Each folding arm of a spraying drone swings on a hardened 9.97 mm pin, and two bushes line the arm's knuckle. The knuckle is aluminium, 49.9 mm high, with a reamed 12 mm bore right through, and its eye is 20 mm across. A 14 mm slot for the spray hose crosses it at mid-height and leaves 17.95 mm of bore at each end, and nothing may stick out into the slot. It sits in a fork with a 52 mm gap, whose faces it must not rub. The arm is folded by hand a few times a day through 133.5°. In flight it is locked, and one bush may then press on the pin with 12 kN. Spray mix and grit get in, and nobody will oil it. With two to an arm and four arms, 3,200 are needed a year.

Hardly any sliding but a high standing pressure suggests solid bronze, which needs no lining to stay intact. Phosphor bronze also stands the wet. Each bush is turned and bored in one chucking, so bore, outside and flange run true to each other.

It is 16 mm long and ends 1.95 mm short of the hose slot. With 12 kN on one bush the pressure is 12,000 / (10 x 16) = 75 MPa, with the joint at rest.

The outside is 12.04 mm, for a press fit in the 12 mm bore, with a long chamfer to start it. Pressing closes the bore, but the aluminium eye stretches too, so only about 0.025 mm of the 0.04 mm of press reaches the bore. I make it 10.04 mm and expect about 10.015 mm fitted, 0.045 mm over the pin, an easy running fit.

The flange, 18 mm across and 1 mm thick, keeps the knuckle off the fork. Two of them bring it to 51.9 mm and leave 0.1 mm of play.

The model, in build123d:

```python
"""Hinge bush. The flange's underside, which rests on the knuckle, is at z = 0, and the bush runs down into the bore toward -z."""

from build123d import *

PIN_D = 10
BUSH_D = 12
BUSH_L = 16
BUSH_PRESS = 0.04
BUSH_FLANGE = 1


def outline(points, radius=0):
    """A face through (x, y) or (x, y, corner radius)."""
    corners = [p[:2] for p in points]
    turning = sum(a[0] * b[1] - a[1] * b[0] for a, b in zip(corners, corners[1:] + corners[:1]))
    with BuildSketch(mode=Mode.PRIVATE) as sketch:
        Polygon(*(corners if turning > 0 else corners[::-1]), align=None)
        for x, y, *own in points:
            if r := own[0] if own else radius:
                fillet(sketch.vertices().sort_by_distance((x, y, 0))[0], r)
    return sketch.sketch.face()


BUSH_IN, BUSH_OUT = (PIN_D + BUSH_PRESS) / 2, (BUSH_D + BUSH_PRESS) / 2     # the bore closes as the bush is pressed in
BUSH_PROFILE = [(BUSH_IN, -BUSH_L), (BUSH_OUT - 0.3, -BUSH_L), (BUSH_OUT, 0.8 - BUSH_L), (BUSH_OUT, 0), (9, 0), (9, BUSH_FLANGE), (BUSH_IN, BUSH_FLANGE)]
profile = BUSH_PROFILE

with BuildPart() as piece:
    revolve(Plane.XZ * outline(profile), Axis.Z)

result = piece.part
```
